When a drone is packed, its propeller blades lie back along the arm, above the metal neck of the motor mount. A knock or a bag on top can press a blade down onto that neck. We need a buffer there, six a drone and 1,200 a year.

From the arm's axis, and along it from the rotor's axis:
- The neck's top is round, 20 mm in radius, and runs from 45 to 98 mm.
- The spinning motor has a radius of 43 mm.
- The blade's lowest edge passes 45 mm above the arm's axis, and must hang free when nothing presses on it.
- Clamp screws stand 23.6 mm to each side of the axis. A driver must reach them from above.
- The blades are plastic with thin edges.
- Sun, spray residue and rinsing must not loosen or harden the buffer.

A soft pad along the top of the neck is meant to catch the blade before metal does. EPDM stands sun and water. Oil in a spray swells it, so oily residue must be rinsed off the same day. The pad has one section over its whole length, so it is sawn from strip.

The underside is hollowed to the neck's 20 mm radius, which centres the pad and gives the glue a broad face. The top is flat, 40 mm above the arm's axis. That makes 20 mm of rubber over the crown, and leaves about 5 mm to a blade that hangs free. The spinning blade passes about as close, so a pad that oil has swollen must be replaced before the next flight.

With only 3 mm of rubber over the crown, the gap would be 22 mm, which is too wide. A blade bends down from its root, so it sinks more the farther out it is. On the four corner arms the bare metal of the hinge begins about 290 mm from the rotor's axis, 36 mm below the blade. Even a blade that stayed straight would land there after sinking 36 x 97 / 290 = 12 mm at the pad's outer end, 10 mm short of so thin a pad. The lower of the two blades, pressed down over the neck, meets the pad at 40 mm after sinking 5 mm. At the hinge that is 5 x 290 / 97 = 15 mm, and even twice as much, from bending, stays clear of the metal. A load on the blade's outer end can still press it onto the hinge.

The other blade has its high edge over the arm, about 25 mm above the pad and 43 mm above the hinge. It lands on the hinge after sinking 43 x 97 / 290 = 14 mm at the pad's outer end, so the pad doesn't catch it. The hinge's designer is therefore asked to glue a strip of the same rubber, 3 mm thick, 24 mm wide and 60 mm long, along the top of the arm's half of each of these four hinges. That still leaves 36 - 3 = 33 mm to the lower blade. On the two rear arms the other blade's tip also lies over the steel head of the pivot bolt, about 41 mm above it. That head needs a disc of the same rubber, 13 mm across and 3 mm thick.

At 24 mm wide, the pad ends 12 mm from the axis, well inside the clamp screws. Its upper corners are rounded to 2 mm.

It is 48 mm long, which covers nearly all of the neck. Starting 1 mm in from the neck's outer end, it stays 6 mm clear of the motor.

The part in build123d (millimetres):

```python
"""Blade rest. The origin is on the arm's axis at the pad's outer end, 97 mm from the rotor's axis; y points up, and z along the arm toward the rotor."""

from build123d import *

ARM_D = 35
FITTING_WALL = 2.5
REST_WIDTH, REST_TOP, REST_LENGTH = 24, 40, 48  # the top lies 5 below the blade, to catch it before the hinge does


def rest_section():
    r = ARM_D / 2 + FITTING_WALL
    with BuildSketch() as section:
        with Locations((0, REST_TOP)):
            RectangleRounded(REST_WIDTH, REST_TOP - 8, 2, align=(Align.CENTER, Align.MAX))
        Circle(r, mode=Mode.SUBTRACT)
        with Locations((0, r - 3)):
            Rectangle(2 * r, 2 * r, align=(Align.CENTER, Align.MAX), mode=Mode.SUBTRACT)
    return section.sketch


with BuildPart() as rest:
    extrude(rest_section(), amount=REST_LENGTH)

result = rest.part
```
